- Closes the open side of a vehicle gearbox and carries one end of its output shaft.
- Datum: x along the output axis from the engine shaft's axis; y up; z away from the engine.
- Case flange at x = 41 plus 0.5 mm gasket. Its edge follows radius 42 about the output axis, radius 31.5 about (y −33, z −3), and a corner out to y 46.8, z −33 to 28.
- M6 bolts at (−32, −25.5), (29, 30), (−31, 24.5), (25, −33); the flange has lugs of radius 9.5 round the last three. Hollow 8 mm dowels round the first two reach x = 46.25.
- Bearing 47 × 14, outer face at x = 59.4, plus 0.6 mm for shim and float. Load: 1.94 kN outward, about 3.7 kN radial.
- Seal 20 × 35 × 7; a yoke starts at x = 80.
- A 10 mm shift rail at (35.5, 0) must stop at x = 60.5, with 620 N. A flat along it, 0.5 mm deep, lets oil out of a blind bore.
- M6 drain screw at (−49.5, −6).
- Hot oil inside, mud outside.
- 50,000 a year.

Four bolts, a bearing, a seal and a rail stop in one piece, 50,000 times a year, call for a die casting. I use A380, painted outside.

The flange is 7.5 mm thick at its rim and bolts. Between them, pockets with 3° of draft leave a 4.5 mm web. The middle steps outward along the pull: a 53 mm hub leaves 3 mm round the bearing, and a 42 mm nose leaves 3.5 mm round the seal. The nose ends at x = 76, 4 mm short of the yoke. Two ribs tie hub and nose to the web.

The bearing's seat ends in a shoulder at x = 60, which takes the thrust through the shim. Joint face, bearing seat, rail bore and dowel holes are cut in one holding, so they stay true to each other. The seal's seat is bored from outside, with an entry cone.

The rail's bore is blind, with a 3 mm floor. At 620 N it sees 620/(π × 10 × 3) = 7 MPa in shear.

CAD program (CadQuery, mm):

```python
"""Cover."""

from math import atan2, degrees, hypot, radians, sin, tan
import cadquery as cq

JOINT = 41
FLANGE_R, LOBE, LOBE_R = 42, (-33, -3), 31.5
BOLTS = [(-32, -25.5), (29, 30), (-31, 24.5), (25, -33)]
DOWELS = BOLTS[:2]
DOWEL_D = 8
DOWEL_DEPTH = 5.5
DRAIN = (-49.5, -6)
LID_Y = 47
WALL = 3
GASKET = 0.5
LEAD_IN = 0.5
STOCK = 0.5
SEAT_STOCK = 0.3
COVER_X = JOINT + GASKET
WEB, RIM, HUB_END, NOSE, HUB_R, NOSE_R, SEAL_D = 46, 49, 65, 76, 26.5, 21, 35
SEAL_SEAT, SEAL_THROAT, SEAL_LEAD_IN = NOSE - 8, 29, 1  # shoulder and entry cone of the seal's seat, DIN 3760
OUT_BEARING = (20, 47, 14)
TIGHT = 0.012
OUT_BORE = OUT_BEARING[1] + TIGHT
FRONT_SEAT = 60
RAIL_Y = 35.5
RAIL_D = 10
RAIL_STOPS = (-51, 60.5)


def rounded(corners):
    """An outline from corners (x, y, radius), the first one sharp."""
    points = [cq.Vector(x, y) for x, y, _ in corners]
    outline = cq.Workplane("XY").moveTo(points[0].x, points[0].y)
    for k in range(1, len(corners)):
        p, r = points[k], corners[k][2]
        u, v = (points[k - 1] - p).normalized(), (points[(k + 1) % len(points)] - p).normalized()
        half = u.getAngle(v) / 2
        start = p + u * (r / tan(half))
        outline = outline.lineTo(start.x, start.y)
        if r > 0:
            outline = outline.threePointArc(p + (u + v).normalized() * (r / sin(half) - r), p + v * (r / tan(half)))
    return outline.close()


def turned(profile):
    """A solid of revolution about x from points (radius, x)."""
    return cq.Workplane("XY").polyline([(x, r) for r, x in profile]).close().revolve(360, (0, 0, 0), (1, 0, 0))


def traced(face):
    """The edges round a face in the xy plane, counterclockwise, each as (point, direction) at its start, middle and end."""
    def flipped(span):
        return [(p, d * -1) for p, d in reversed(span)]

    spans = [[(e.positionAt(t), e.tangentAt(t)) for t in (0, 0.5, 1)] for e in face.outerWire().Edges()]
    path = [spans.pop()]
    while spans:
        end = path[-1][-1][0]
        span = min(spans, key=lambda s: min((s[0][0] - end).Length, (s[-1][0] - end).Length))
        spans.remove(span)
        path.append(span if (span[0][0] - end).Length < (span[-1][0] - end).Length else flipped(span))
    points = [p for span in path for p, _ in span[:2]]
    area = sum(a.x * b.y - a.y * b.x for a, b in zip(points, points[1:] + points[:1]))
    return path if area > 0 else [flipped(span) for span in reversed(path)]


def drafted(face, x, depth, taper):
    """An outline of lines and arcs in the xy plane, set across x and drawn out along it with draft."""
    path, lean = traced(face), abs(depth) * tan(radians(taper))

    def moved(point, before, after):
        inward = cq.Vector(0, 0, 1).cross(before + after)
        return point + inward * (lean / (1 + before.dot(after))) + cq.Vector(0, 0, depth)

    def wire(ends, middles):
        edges = []
        for span, a, m, b in zip(path, ends, middles, ends[1:] + ends[:1]):
            straight = (span[0][1] - span[-1][1]).Length < 1e-6
            edges.append(cq.Edge.makeLine(a, b) if straight else cq.Edge.makeThreePointArc(a, m, b))
        return cq.Wire.assembleEdges(edges)

    near = wire([s[0][0] for s in path], [s[1][0] for s in path])
    far = wire([moved(b[0][0], a[-1][1], b[0][1]) for a, b in zip(path[-1:] + path, path)],
               [moved(s[1][0], s[1][1], s[1][1]) for s in path])
    solid = cq.Solid.makeLoft([near, far], True)
    return cq.Workplane(obj=solid.moved(cq.Location(cq.Plane((x, 0, 0), (0, 1, 0), (1, 0, 0)))))


def across(x):
    return cq.Workplane("YZ", origin=(x, 0, 0))


def flange_field(inset=0):
    """A plate 1 thick, its top in the xy plane."""
    far = LID_Y - 0.2 - inset
    corners = [(0, inset - 33, 0), (far, inset - 33, 14 - inset), (far, 28 - inset, 12 - inset), (0, 28 - inset, 0)]
    return (
        cq.Workplane("XY").circle(FLANGE_R - inset).extrude(-1)
        .union(cq.Workplane("XY").center(*LOBE).circle(LOBE_R - inset).extrude(-1))
        .union(rounded(corners).extrude(-1))
    )


def flange_outline():
    plate = flange_field()
    for x, y in BOLTS[1:]:
        # the seam of each lug faces the middle, inside the flange
        lug = cq.Plane(origin=(x, y, 0), xDir=(-x, -y, 0), normal=(0, 0, 1))
        plate = plate.union(cq.Workplane(lug).circle(9.5).extrude(-1))
    face = plate.faces(">Z").val()
    path = traced(face)
    corners = [b[0][0] for a, b in zip(path[-1:] + path, path) if a[-1][1].cross(b[0][1]).Length > 0.02]
    return face.fillet2D(4, [v for v in face.Vertices() if any((v.Center() - c).Length < 1e-3 for c in corners)])


def core_pin(d, x, depth):
    """A pin along x, from its wide end at x."""
    return turned([(0, x), (d / 2, x), (d / 2 - abs(depth) * tan(radians(2)), x + depth), (0, x + depth)])


def cover_casting():
    face = COVER_X - STOCK
    floor = (
        flange_field(3.5)
        .cut(cq.Workplane("XY").circle(HUB_R + 2.5).extrude(-1))
        .cut(cq.Workplane("XY").pushPoints(BOLTS + [DRAIN]).circle(8).extrude(-1))
    )
    for a, b in ((DRAIN, BOLTS[2]), (DRAIN, BOLTS[0]), (DRAIN, (-26, 3))):
        dx, dy = b[0] - a[0], b[1] - a[1]
        floor = floor.cut(
            cq.Workplane("XY").center(a[0] + dx / 2, a[1] + dy / 2)
            .slot2D(hypot(dx, dy) + 3, 3, degrees(atan2(dy, dx))).extrude(-1)
        )

    cover = drafted(flange_outline(), face, RIM - face, 1.5).faces(">X").edges().fillet(1)
    for pocket in floor.faces(">Z").vals():
        if pocket.Area() > 25:
            cover = cover.cut(drafted(pocket, WEB, RIM - WEB, -3))

    hub = rounded([(WEB, 0, 0), (WEB, HUB_R + 2.2, 0), (RIM, HUB_R + 2.2, 0), (RIM, HUB_R + 0.5, 1.5), (HUB_END, HUB_R, 3),
                   (HUB_END, NOSE_R + 0.3, 1.5), (NOSE, NOSE_R, 1.5), (NOSE, 0, 0)]).revolve(360, (0, 0, 0), (1, 0, 0))
    boss = (
        across(WEB).center(RAIL_Y - 7, 0).slot2D(14 + 17, 17)
        .extrude(RAIL_STOPS[1] + WALL - WEB, taper=2)
        .faces(">X").edges().fillet(2)
    )
    rib = (
        across(WEB).center(26, 0).rect(14, 4).extrude(26, taper=1.5)
        .intersect(rounded([(WEB, 15, 0), (72, 15, 0), (70.5, 29, 1.5), (WEB, 32, 0)]).extrude(3, both=True))
    )
    cover = cover.union(hub).union(boss)
    for a in (45, 135):
        cover = cover.union(rib.rotate((0, 0, 0), (1, 0, 0), a))
    return (
        cover.cut(cover_core())
        .cut(core_pin(8.8, face, RAIL_STOPS[1] - COVER_X).translate((0, RAIL_Y, 0)))
        .cut(core_pin(SEAL_D - 2 * SEAT_STOCK, NOSE, -(NOSE - SEAL_SEAT - SEAT_STOCK)))
    )


def cover_core():
    face, seat, throat = COVER_X - STOCK, OUT_BEARING[1] / 2 - SEAT_STOCK, SEAL_THROAT / 2
    floor, back, front = FRONT_SEAT - SEAT_STOCK, SEAL_SEAT - 2.5, SEAL_SEAT + SEAT_STOCK
    return turned([(0, face), (seat, face), (seat - 0.6, floor), (17.5, floor), (17, back), (throat + 0.2, back), (throat, front), (0, front)])


cover = cover_casting().cut(across(COVER_X).rect(300, 300).extrude(-5))
seat, seal = OUT_BORE / 2, SEAL_D / 2
cover = cover.cut(turned([(0, COVER_X), (seat + LEAD_IN, COVER_X), (seat, COVER_X + LEAD_IN), (seat, FRONT_SEAT), (0, FRONT_SEAT)]))
cover = cover.cut(turned([(0, SEAL_SEAT), (seal, SEAL_SEAT), (seal, NOSE - SEAL_LEAD_IN), (seal + SEAL_LEAD_IN * tan(radians(30)), NOSE), (0, NOSE)]))
for places, d, depth in ((BOLTS, 6.6, RIM - COVER_X), ([DRAIN], 6, RIM - COVER_X), (DOWELS, DOWEL_D, DOWEL_DEPTH), ([(RAIL_Y, 0)], RAIL_D, RAIL_STOPS[1] - COVER_X)):
    cover = cover.cut(across(COVER_X).pushPoints(places).circle(d / 2).extrude(depth))

result = cover
```
